This is the fixed axle of a steered hub motor wheel. Places are in mm from the steering axis, plus toward the cable.

- Fork: 8.1 mm open slots; its washers bear on the axle at ±44.3, and M10 nuts, tightened to 6 N m, end at ±61.7.
- Bearings, 10 mm bore: −38 to −30, −10 to 0, and 30.8 to 38.8, the last stopped inward at 30.8.
- Lip seals, 10 mm: −42.7 to −38.7 and 39.2 to 43.2.
- Stator, pressed on: 12 mm bore with a flat 5.2 from the centre, 1.5 to 19.5.
- Gear carrier, on a 3 x 3 x 8 key: −29.5 to −21. It pushes toward plus with 210 N.
- A 4 mm cable enters the plus end through a 5.4 mm spring guard, which is glued 4.5 mm deep into the axle; eight wires leave sideways between 22 and 30.5.

The wheel carries 210 N and gives 3 N m. Wet grass; 30,000 a year.

Everything slides on from the ends, so the diameters step up toward the middle: M10 threads with 9.9 mm crests, 10 mm journals, the 12 mm stator seat and a 16 mm collar that stops the stack at 19.5. A 14 mm body ends at 30.8 as the right bearing's shoulder.

Flats 8 mm apart hold the axle in the fork, and their inner ends are the shoulders for its washers. A snap ring groove at −21 takes the carrier's thrust.

The cable's guard needs a 5.5 mm bore, which leaves only 1.25 mm under the flats. A nut at 6 N m pulls about 3 kN; over some 33 mm² that is 90 MPa. Hardened and tempered 42CrMo4 carries this easily. A window 6 mm wide and 8.2 mm long lets the wires out.

The axle is turned and milled, then its journals are ground to 9.97 mm. Hard nickel, 0.01 mm thick, brings them to 9.99 and gives the seals a wear surface.

CAD program (FreeCAD, mm):

```python
"""Axle."""

import FreeCAD as App
import Part
from FreeCAD import Vector

GROOVE_W, CIRCLIP_T = 1.1, 1  # DIN 471
INNER_X = 44.3
AXLE_D, AXLE_FLATS, AXLE_LEFT, AXLE_RIGHT = 10, 8, -64, 65.5  # M10 ends
AXLE_CREST = 9.9
WHEEL_BEARING = (10, 15.1, 26, 8)
ROTOR_BEARING = (10, 12.9, 19, 5)
WHEEL_SHIM = (10, 16, 0.5)  # picked by gauge in steps of 0.1, to leave the wheel 0 to 0.1 of end play between solid faces
LEFT_BEARING = -38
RIGHT_BEARING = 30.8
SHIM_Z = LEFT_BEARING + WHEEL_BEARING[3]
CARRIER_Z = SHIM_Z + WHEEL_SHIM[2]
CARRIER_L = 8.5
CARRIER_END = CARRIER_Z + CARRIER_L
KEY_W = 3
KEY_L = 8
KEY_DEEP = 1.8
ROTOR_BEARING_Z = -10
HUB_END = ROTOR_BEARING_Z + 2 * ROTOR_BEARING[3]
STATOR_Z = 1.5
SHEETS = 36
SHEET_T = 0.5
STATOR_SEAT = 12
STATOR_FLAT = 5.2
STATOR_L = SHEETS * SHEET_T
STATOR_END = STATOR_Z + STATOR_L
AXLE_COLLAR_D, AXLE_COLLAR, AXLE_BODY_D, AXLE_BODY_END = 16, 1.5, 14, RIGHT_BEARING
AXLE_BORE, WINDOW_W, WINDOW_Z = 5.5, 6, (25, 27.2)


def section(*corners):
    """Half the section of a round piece, from (radius, height) corners."""
    points = [Vector(r, 0, z) for r, z in corners]
    return Part.Face(Part.makePolygon(points + points[:1]))


AXLE_GROOVE_D, AXLE_GROOVE_END = 9.6, CARRIER_END + CIRCLIP_T  # the circlip lies on the flank that bears the wheel's thrust
AXLE_PLATING = 0.01  # hard nickel, on which the seals run
AXLE_JOURNAL, STATOR_PRESS = WHEEL_BEARING[0] - 0.01 - 2 * AXLE_PLATING, STATOR_SEAT + 0.05 - 2 * AXLE_PLATING  # once plated, g6 for all four bearings, and x6
KEY_Z = CARRIER_Z + KEY_L / 2


def axle_outline(grind=0):
    """(radius, place) from the left end; grind is the stock on the journals and the stator's seat."""
    thread, journal, seat = AXLE_CREST / 2, AXLE_JOURNAL / 2 + grind, STATOR_PRESS / 2 + grind
    ends = lambda side: [(thread, side * (INNER_X + 1)), (journal, side * INNER_X)][::-side]
    return [(thread - 1, AXLE_LEFT), (thread, AXLE_LEFT + 1), *ends(-1), (journal, HUB_END), (seat - 0.2, HUB_END), (seat, HUB_END + 0.6),
            (seat, STATOR_END), (AXLE_COLLAR_D / 2, STATOR_END), (AXLE_COLLAR_D / 2, STATOR_END + AXLE_COLLAR), (AXLE_BODY_D / 2, STATOR_END + AXLE_COLLAR + 1), (AXLE_BODY_D / 2, AXLE_BODY_END),
            (journal, AXLE_BODY_END), *ends(1), (thread, AXLE_RIGHT - 0.8), (thread - 0.8, AXLE_RIGHT)]


def slot(width, y, low, high):
    """Upright slot facing y, with its arcs centred at the heights low and high."""
    r = width / 2
    a, b = Vector(-r, y, low), Vector(r, y, low)
    c, d = Vector(r, y, high), Vector(-r, y, high)
    outline = [Part.Arc(a, Vector(0, y, low - r), b), Part.LineSegment(b, c),
               Part.Arc(c, Vector(0, y, high + r), d), Part.LineSegment(d, a)]
    return Part.Face(Part.Wire([curve.toShape() for curve in outline]))


def window(width, y):
    return slot(width, y, *WINDOW_Z)


bore = AXLE_BORE / 2
axle = section((0, AXLE_LEFT), *axle_outline(), (bore + 0.5, AXLE_RIGHT), (bore, AXLE_RIGHT - 0.5), (bore, WINDOW_Z[0]), (0.2, WINDOW_Z[0] - 0.9), (0, WINDOW_Z[0] - 0.9)).revolve(Vector(0, 0, 0), Vector(0, 0, 1), 360)
groove = section((AXLE_GROOVE_D / 2, AXLE_GROOVE_END), (AXLE_D, AXLE_GROOVE_END), (AXLE_D, AXLE_GROOVE_END - GROOVE_W), (AXLE_GROOVE_D / 2, AXLE_GROOVE_END - GROOVE_W))
axle = axle.cut(groove.revolve(Vector(0, 0, 0), Vector(0, 0, 1), 360))
# flats for the fork's slots
for side in (1, -1):
    for end in (1, -1):
        corner = Vector(-AXLE_D / 2, side * (AXLE_FLATS / 2 + 1) - 1, end * (INNER_X + 15) - 15)
        axle = axle.cut(Part.makeBox(AXLE_D, 2, 30, corner))
# the stator's flat, the carrier's keyway and the window for the wires
flat_l = STATOR_END - HUB_END + 1
axle = axle.cut(Part.makeBox(STATOR_SEAT, 2, flat_l, Vector(-STATOR_SEAT / 2, STATOR_FLAT, STATOR_END - flat_l)))
key_reach = (KEY_L - KEY_W) / 2
keyway = slot(KEY_W, AXLE_D / 2 - KEY_DEEP, KEY_Z - key_reach, KEY_Z + key_reach)
axle = axle.cut(keyway.extrude(Vector(0, KEY_W, 0)))
axle = axle.cut(window(WINDOW_W, 0).extrude(Vector(0, AXLE_COLLAR_D, 0)))

result = axle.removeSplitter()
Part.show(result)
```
